Each wheel of a small robot hangs on a sprung arm. Datum: the wheel's axis, and the face on which the pivot's flange bears; y points away from the pivot, z up.

- Wheel drive: a 56 mm tube passes through, with a flange on the wheel side, held by four M4 screws on a 72 mm circle.
- Pivot at (−173, 24): a sleeve with a 23 mm pilot and a 42 mm flange, four M4 screws on a 33 mm circle.
- Shock absorber's lower end at (64, 22): an M6 screw from the datum face, pushing with up to 550 N.
- The tyre's side begins 18 mm from the datum face, and its middle is 79.5 mm away.
- Worst bump: 220 N upward at the tyre.
- Front, rear, left and right corners all need one: 160 a year.

A flat arm with every hole right through can be turned over, so one part serves all four corners. It is laser-cut from 10 mm 6061-T6 plate, which leaves 8 mm to the tyre. The 56 and 23 mm seats are then bored and the M4 and M6 holes tapped on the mill, where their spacing is held.

An 84 mm disc surrounds the drive and a 44 mm eye the pivot, joined by a 28 mm bar. A 12 mm slot lightens the bar and leaves two strips, 8 × 10 mm.

These strips are the weak section. The tyre's load twists the arm with 220 × 74.5 mm = 16.4 N m. Shared as pure torsion, 8.2 N m in each gives 8,200 / (0.22 × 10 × 8²) = 58 MPa of shear. Bending adds to that, and the alloy yields at about 276 MPa in tension, so the first arms get a load test.

The model, in FreeCAD:

```python
"""Swing arm. Flat, with its holes right through, so that it serves all four corners. The origin is the wheel's axis at mid-thickness, 5 mm from the datum face; x and y here are the brief's y and z."""

import math
import FreeCAD as App
import Part
from FreeCAD import Vector

WHEELBASE, TYRE_R = 436, 100
PIVOT = (45, 124)
SHOCK_FOOT = (282, 122)
HUB = (WHEELBASE / 2, TYRE_R)
ARM_T = 10
ARM_EYE = 22
SLEEVE_SEAT = 23
SLEEVE_PCD = 33
TUBE_OD = 56
TUBE_FLANGE = 82
TUBE_PCD = 72
HUB_R = TUBE_FLANGE / 2 + 1
FILLET_R = 20


def sin(angle):
    return math.sin(math.radians(angle))


def cos(angle):
    return math.cos(math.radians(angle))


def circle_of(pcd, count, centre=Vector(0, 0, 0), start=45):
    return [centre + Vector(pcd / 2 * cos(start + k * 360 / count), pcd / 2 * sin(start + k * 360 / count), 0) for k in range(count)]


def drill(places, d):
    """Cutters for through holes."""
    return [Part.makeCylinder(d / 2, 2 * ARM_T, p - Vector(0, 0, ARM_T)) for p in places]


def arc(a, b, c):
    return Part.Arc(a, b, c).toShape()


def line(a, b):
    return Part.LineSegment(a, b).toShape()


def plate(edges):
    """Closed outline to a plate of the arm's thickness, centred on z = 0."""
    solid = Part.Face(Part.Wire(edges)).extrude(Vector(0, 0, ARM_T))
    solid.translate(Vector(0, 0, -ARM_T / 2))
    return solid


def limb(end, eye_r, width):
    """Outline of a limb, anticlockwise from the hub round its eye and back, with its two hub points."""
    u = Vector(end).normalize()
    v = Vector(-u.y, u.x, 0)
    half = width / 2
    x_fillet = math.sqrt((HUB_R + FILLET_R) ** 2 - (half + FILLET_R) ** 2)
    x_eye = end.Length - math.sqrt(eye_r ** 2 - half ** 2)
    sides = []
    for s in (-1, 1):
        centre = u * x_fillet + v * (s * (half + FILLET_R))
        on_hub = centre * (HUB_R / (HUB_R + FILLET_R))
        on_side = u * x_fillet + v * (s * half)
        mid = centre + ((on_hub + on_side) * 0.5 - centre).normalize() * FILLET_R
        at_eye = u * x_eye + v * (s * half)
        sides.append((on_hub, mid, on_side, at_eye))
    (a1, m1, b1, e1), (a2, m2, b2, e2) = sides
    edges = [
        arc(a1, m1, b1),
        line(b1, e1),
        arc(e1, u * (end.Length + eye_r), e2),
        line(e2, b2),
        arc(b2, m2, a2),
    ]
    return edges, a1, a2


def slot(a, b, width):
    u = (b - a).normalize() * (width / 2)
    v = Vector(-u.y, u.x, 0)
    return plate([line(a - v, b - v), arc(b - v, b + u, b + v), line(b + v, a + v), arc(a + v, a - u, a - v)])


pivot, foot = [Vector(p[0] - HUB[0], p[1] - HUB[1], 0) for p in (PIVOT, SHOCK_FOOT)]

foot_edges, foot_start, foot_end = limb(foot, 9, 17)
pivot_edges, pivot_start, pivot_end = limb(pivot, ARM_EYE, 28)
arm = plate(
    foot_edges
    + [arc(foot_end, Vector(0, HUB_R, 0), pivot_start)]
    + pivot_edges
    + [arc(pivot_end, Vector(0, -HUB_R, 0), foot_start)]
)

cutters = [slot(pivot * (2 * 0.55 - 0.78), pivot * 0.78, 12)]
cutters += drill([Vector(0, 0, 0)], TUBE_OD)
cutters += drill(circle_of(TUBE_PCD, 4), 4)
cutters += drill([pivot], SLEEVE_SEAT)
cutters += drill(circle_of(SLEEVE_PCD, 4, pivot), 4)
cutters += drill([foot], 6)

result = arm.cut(cutters)
Part.show(result)
```
